- Covers the opening in each flank of a robot's torso, where an arm might be, and carries a light strip. One design for left and right; 2,000 a year.
- Datum: middle of the panel's rim plane; y up, z outward.
- Opening in the torso: 116.6 × 284.6 mm, a superellipse of exponent about 2.7. The torso's outer skin lies at z 11 to 18 round it. An even gap must show.
- Bracket inside: outer face at z 26, two M3 screws from within at y ±40.
- Light strip: 7 mm wide, an arch open at the bottom, legs at x ±38 from y −36, crown at y 120. It is glued in from outside and lit from behind by lamps on the bracket.
- Nothing may stand further out than z 96, the edge of the robot's base.
- Load: a sideways shove of up to 60 N, at which the robot tips.
- Visible, wiped clean; no screw heads outside.

A domed show part with hidden fixings, 2,000 times a year, is a moulding: white ABS with a 3 mm wall.

The cap is about 115 × 283 mm at its rim, 0.8 mm smaller all round than the opening, and it bulges 49 mm outward. But the rim lies behind the torso's skin, and where the gap shows the cap has already narrowed, so it is the row at z 18 that sets the gap at the ends. It runs from y −140.3 to 140.3, and the gap stays between about 1.4 and 2.1 mm all round. Ends drawn in to −138.5 and 140 there would leave 3.6 mm at the bottom and 2.2 mm at the top, against 1.4 to 1.8 mm at the sides, which is not even. Fuller ends would even it a little more, but the lower one would then stand almost parallel to the mould's pull just behind the skin. The cap is widest at the rim and narrows from there, so the mould opens straight. It is also the same left and right of its middle line, so one mould serves both flanks.

Two bosses come down to z 26 and take M3 heat-set inserts in 4 mm holes. Each has four thin gussets, which spread the screw's pull without a thick root that would sink on the show side.

The strip lies in a rebate 1.4 mm deep. A 4 mm slot through the floor lets the light out and leaves a 1.5 mm ledge on both sides for the glue. Because the arch is open below, the wall inside it stays attached.

The model, in FreeCAD:

```python
"""Side panel."""

import math

import FreeCAD as App
import Part
from FreeCAD import Vector

WALL = 3
RIB_T, RIB_H, RIB_DRAFT = 1.3, 8, 0.55  # a rib's tip, height and draft; its root stays under 0.6 of the wall
INLAY_SEAT = 1.4
PANEL_ROWS = [(-1, 57.5, -141.5, 141.5, 2.8, 2.6), (10, 57, -140.8, 140.8, 2.8, 2.6), (18, 56.4, -140.3, 140.3, 2.8, 2.6), (25, 55, -130, 138.5, 2.8, 2.6), (31, 52.5, -113, 135.5, 2.8, 2.6), (39, 46, -80, 127, 2.8, 2.6), (45, 36, -45, 112, 2.8, 2.6), (48, 22, -10, 88, 2.6, 2.5), (49, 8, 25, 55, 2.4, 2.4)]  # z, half width, bottom, top, and the exponents of the lower and upper half; the functions call bottom and top "front" and "rear"; the row at z 18 sets the gap that shows at the ends
PANEL_STRIP, PANEL_LEDGE = dict(half=38, low=-36, high=120, wide=7), 1.5
INSERT = (4, 6)
INSERT_BOSS = 7
PANEL_SEAT, PANEL_BOSS = 26, 40  # the side bracket's face inside the panel, and the bosses on it
UP = Vector(0, 0, 1)


def outline(row):
    """A row's closed section."""
    z, half, front, rear, *full = row
    mid = (front + rear) / 2

    def at(turn):
        c, s = math.cos(turn), math.sin(turn)
        power, deep = (full[1], rear - mid) if s > 0 else (full[0], front - mid)
        rise = abs(round(s, 9)) ** (2 / power) * deep
        return Vector(half * math.copysign(abs(round(c, 9)) ** (2 / power), c), mid + rise, z)

    spans = 32
    fine = [at(math.pi / 2 + math.pi * k / 300) for k in range(601)]
    run = [0.0]
    for a, b in zip(fine, fine[1:]):
        run.append(run[-1] + (b - a).Length)
    points, i = [], 0
    for k in range(spans):
        s = run[-1] * k / spans
        while run[i + 1] <= s:
            i += 1
        points.append(fine[i] + (fine[i + 1] - fine[i]) * ((s - run[i]) / (run[i + 1] - run[i])))
    curve = Part.BSplineCurve()
    curve.interpolate(Points=points, PeriodicFlag=True, Parameters=[float(k) for k in range(spans + 1)])
    return Part.Wire([curve.toShape()])


def even(rows, count, stretch=1):
    """Rows at even steps, on curves that pass through the given ones and never overshoot them."""
    steps = [math.hypot(stretch * (b[0] - a[0]), max(abs(v - u) for u, v in zip(a[1:4], b[1:4]))) for a, b in zip(rows, rows[1:])]
    rates = [[(v - u) / h for u, v in zip(a, b)] for a, b, h in zip(rows, rows[1:], steps)]
    slopes = [rates[0], *([2 * p * q / (p + q) if p * q > 0 else 0 for p, q in zip(a, b)] for a, b in zip(rates, rates[1:])), rates[-1]]
    out = []
    for i in range(count):
        s, k = i * sum(steps) / (count - 1), 0
        while k < len(steps) - 1 and s > steps[k]:
            s, k = s - steps[k], k + 1
        t, h = s / steps[k], steps[k]
        out.append([(1 + 2 * t) * (1 - t) ** 2 * a + t * (1 - t) ** 2 * h * p + t * t * (3 - 2 * t) * b + t * t * (t - 1) * h * q for a, b, p, q in zip(rows[k], rows[k + 1], slopes[k], slopes[k + 1])])
    return out


def inset(rows, wall):
    """The rows of the surface that lies one wall inside; they also move along the dome's axis."""
    out = []
    for k, row in enumerate(rows):
        a, b = rows[max(k - 1, 0)], rows[min(k + 1, len(rows) - 1)]
        tilts = [math.atan2(way * (b[i] - a[i]), b[0] - a[0]) for i, way in ((1, 1), (2, -1), (3, 1))]
        shift = wall * sum(map(math.sin, tilts)) / 3
        across = [(wall - shift * math.sin(t)) / math.cos(t) for t in tilts]
        out.append([row[0] + shift, row[1] - across[0], row[2] + across[1], row[3] - across[2], *row[4:]])
    return out


def one(shape):
    """The solid that a boolean leaves."""
    return max(shape.Solids, key=lambda s: s.BoundBox.DiagonalLength)


def panel_body(wall=0.0):
    """A smooth solid through the panel's rows, or the room one wall inside it."""
    rows = inset(even(PANEL_ROWS, 18, 4), wall)
    return Part.makeLoft([outline(r) for r in rows], True, False, False, 8)


def reach(body, at):
    """How far it is from a point inside a body up to its skin."""
    inside = body.common(Part.makeLine(at, at + UP * 90))
    return max(v.Z for v in inside.Vertexes) - at.z


def boss(at, d=INSERT_BOSS):
    return Part.makeCone(d / 2, d / 2 + 90 * math.tan(math.radians(0.52)), 90, at)


def blade(at, along, deep, width, spread):
    """A thin plate that starts at a point, and runs along the pull with a rib's draft; it widens by the spread."""
    across, grow = UP.cross(along), 2 * deep * math.tan(math.radians(RIB_DRAFT))
    ends = []
    for w, t, z in ((width, RIB_T, 0), (width + 2 * spread, RIB_T + grow, deep)):
        corners = [at + along * (a * w / 2) + across * (b * t / 2) + UP * z for a, b in ((-1, -1), (1, -1), (1, 1), (-1, 1))]
        ends.append(Part.makePolygon(corners + corners[:1]))
    return Part.makeLoft(ends, True, True)


def gusseted(room, at):
    """An insert's boss with four gussets at its root."""
    start = at + UP * (reach(room, at) - 1.5 * RIB_H)
    return one(boss(at).fuse([blade(start, along, 35, INSERT_BOSS - 2, 22) for along in (Vector(1, 0, 0), Vector(0, -1, 0))]))


def boss_hole(room, at, d=INSERT[0]):
    """The seat of an insert or a screw, cored on down to the wall with a draft."""
    seat, deep = INSERT[1] + 1, reach(room, at) - 0.3
    tip = d / 2 - (deep - seat) * math.tan(math.radians(RIB_DRAFT))
    return Part.makeCylinder(d / 2, seat, at).fuse(Part.makeCone(d / 2, tip, deep - seat, at + UP * seat))


def horseshoe(half, low, high, wide, play=0.0):
    """A light strip's outline, drawn out along the pull."""
    r, spring = wide / 2 + play, high - 1.6 * half
    edges = []
    for s, w in ((1, half + r), (-1, half - r)):
        edges.append(Part.makeLine(Vector(-s * w, low, 0), Vector(-s * w, spring, 0)))
        ellipse = Part.Ellipse(Vector(0, spring + w + 0.6 * half, 0), Vector(w, spring, 0), Vector(0, spring, 0))
        edges.append(Part.ArcOfEllipse(ellipse, -math.pi / 2, math.pi / 2).toShape())
        edges.append(Part.makeLine(Vector(s * w, spring, 0), Vector(s * w, low, 0)))
        edges.append(Part.Arc(Vector(s * (half + r), low, 0), Vector(s * half, low - r, 0), Vector(s * (half - r), low, 0)).toShape())
    return Part.Face(Part.Wire(edges)).extrude(Vector(0, 0, 60))


def pod(bosses, seat):
    """A hollow cap with a flat rim and two gusseted bosses for inserts."""
    spots, room = [Vector(0, y, seat) for y in bosses], panel_body(WALL)
    below = Part.makeBox(400, 400, 100, Vector(-200, -200, -100))
    cap = one(panel_body().cut(below).cut(room.cut([gusseted(room, at) for at in spots])))
    return one(cap.cut([boss_hole(room, at) for at in spots]))


def inlay_floor():
    """The skin under the inlay, open at the front, between the strip's legs."""
    skin = next(f.Surface for f in panel_body(INLAY_SEAT).Faces if isinstance(f.Surface, Part.BSplineSurface))
    skin.setUPeriodic()
    u1, u2, v1, v2 = skin.bounds()
    skin.segment(u1 + 0.52 * (u2 - u1), u1 + 1.48 * (u2 - u1), v1, v2)
    return skin.toShape()


def inlay_seat(ledge):
    """A rebate in a cap's face, and the narrower slot through its floor."""
    pieces = horseshoe(**PANEL_STRIP).generalFuse([inlay_floor()])[0].Solids
    rebate = max(pieces, key=lambda s: s.CenterOfMass.z)
    return [rebate, horseshoe(**PANEL_STRIP, play=-ledge)]


panel = pod((-PANEL_BOSS, PANEL_BOSS), PANEL_SEAT)
for tool in inlay_seat(PANEL_LEDGE):
    panel = one(panel.cut(tool))

result = panel
Part.show(result)
```
